Fifty times a year, a panel is needed to close the front of a drone's round body, 520 mm in outer radius, and let a camera look out through rain and smoke. It is bonded to two upright posts, 25 mm wide with faces at 517.3 mm radius, which stand 18.5 degrees to each side of the middle and are shared with the next panels, whose edges lie 18.6 degrees from it. Heights count from the arms' axis: the floor plate's underside is at -93 mm and the roof plate's at +90 mm; the camera's two 26 mm lenses look forward from 510 mm radius at 24 and 54 mm; and a tinted window, 250 mm wide, 100 mm high and curved to 517 mm radius, is bonded behind the panel with its middle at 34 mm, and is cut open before the lenses. The panel must be V-0, and there is no money for injection moulds.

The panel has a raised face on a curved wall, so it is vacuum formed from 2.5 mm PC-ABS V0, then trimmed and routed. At 50 a year a simple forming tool is enough.

The wall's inner radius of 517.5 mm leaves up to 0.2 mm for adhesive on the flat posts. At 326 mm wide it laps about 11 mm onto each post and leaves a seam of about 3 mm to the next panel. It is 182 mm high and stops 1 mm under the roof plate.

The middle stands 11 mm proud and faces 3 degrees downward; its sloping flanks stiffen the panel and let it leave the tool. Five slots of 41 x 84 mm, with 8 mm bars between them, open it for the window, which laps 8 mm above and below them. The middle slot clears the lenses by 7.5 mm on each side.

The model, in CadQuery:

```python
"""Nose, as on its forming tool: y points up from the arms' axis, and z out of the body from its outer radius."""

import math
import cadquery as cq

ARM_Z, FRAME_GAP, PLATE_T = 1112, 180, 3
FLOOR_Z, CEILING_Z = ARM_Z - FRAME_GAP / 2, ARM_Z + FRAME_GAP / 2
BELLY_Z = FLOOR_Z - PLATE_T
BODY_R, WALL = 520, 2.5
PANEL_Z = (BELLY_Z - ARM_Z, CEILING_Z - 1 - ARM_Z)  # about the arms' axis
NOSE_W, BEZEL_W, BEZEL_OUT, BEZEL_TILT, BEZEL_FLANK = 326, 262, 11, 3, 50
NOSE_SLOT = (41, 84, 6)
NOSE_SLOT_PITCH = 49
NOSE_SLOT_Z = 34


def barrel(inset, height):
    return cq.Workplane("XZ").center(0, -BODY_R).circle(BODY_R - inset).extrude(height / 2, both=True)


def wall_segment(inset, width, height):
    return barrel(inset, height).intersect(cq.Workplane().box(width, height, 60).translate((0, 0, -20)))


def nose_body(inset):
    flank = math.radians(BEZEL_FLANK)
    height = FRAME_GAP + 30
    outline = [
        (side * (BEZEL_W / 2 - inset / math.sin(flank) - (z + 17) / math.tan(flank)), z)
        for side, z in ((-1, -45), (1, -45), (1, 5), (-1, 5))
    ]
    bezel = (
        cq.Workplane("XZ")
        .polyline(outline)
        .close()
        .extrude(height / 2, both=True)
        .intersect(barrel(inset, height))
        .edges("|Y")
        .edges(">Z")
        .fillet(10 - inset)
        .rotate((0, 0, 0), (1, 0, 0), BEZEL_TILT)
        .translate((0, 0, BEZEL_OUT))
    )
    return wall_segment(inset, NOSE_W + 30, FRAME_GAP + 40).union(bezel)


def nose_slots():
    width, height, radius = NOSE_SLOT
    return (
        cq.Workplane()
        .center(0, NOSE_SLOT_Z)
        .rarray(NOSE_SLOT_PITCH, 1, 5, 1)
        .rect(width, height)
        .extrude(40, both=True)
        .edges("|Z")
        .fillet(radius)
    )


panel = (
    cq.Workplane()
    .box(NOSE_W, PANEL_Z[1] - PANEL_Z[0], 80, centered=(True, False, True))
    .translate((0, PANEL_Z[0], 0))
)

result = nose_body(0).cut(nose_body(WALL)).intersect(panel).cut(nose_slots())
```
